A painted aluminium robot arm has a round well, Ø68, through which a fitter reaches the screws of its main joint. We need a lid for it, 1,500 a year, that lies flush in a seat Ø90.6 and 2 mm deep and is held by four M3 threads, 9 mm deep, on an 80 mm circle at 45° to the arm's length. It carries no load beyond a hand leaning on it, indoors and dry, and neither its edge nor its fasteners may stand proud.

A flat disc is enough, since nothing loads it but a hand. At 2 mm thick it fills the depth of the seat, and at Ø90 it leaves 0.3 mm all round for the coat and for lifting it out.

The four screws are countersunk. The holes are 3.4 mm, opened to 6.8 mm at 90°, so the countersink is 1.7 mm deep and stays within the sheet. On the 80 mm circle that leaves 1.6 mm of metal outside each countersink, and the heads end level with the face.

I laser cut it from 5052 aluminium sheet, which needs no tool of its own, then drill and countersink it. Powder coat matches the painted arm.

The model, in CadQuery:

```python
"""Arm cap."""

import cadquery as cq

SHEET = 2
CLEAR = {3: 3.4, 4: 4.5, 5: 5.5, 6: 6.6, 8: 9}
CAP_D = 90
CAP_PCD = 80
SINK_D = 6.8

result = (
    cq.Workplane("XY")
    .circle(CAP_D / 2)
    .extrude(SHEET)
    .faces(">Z")
    .workplane()
    .polarArray(CAP_PCD / 2, 45, 360, 4)
    .cskHole(CLEAR[3], SINK_D, 90)
)
```
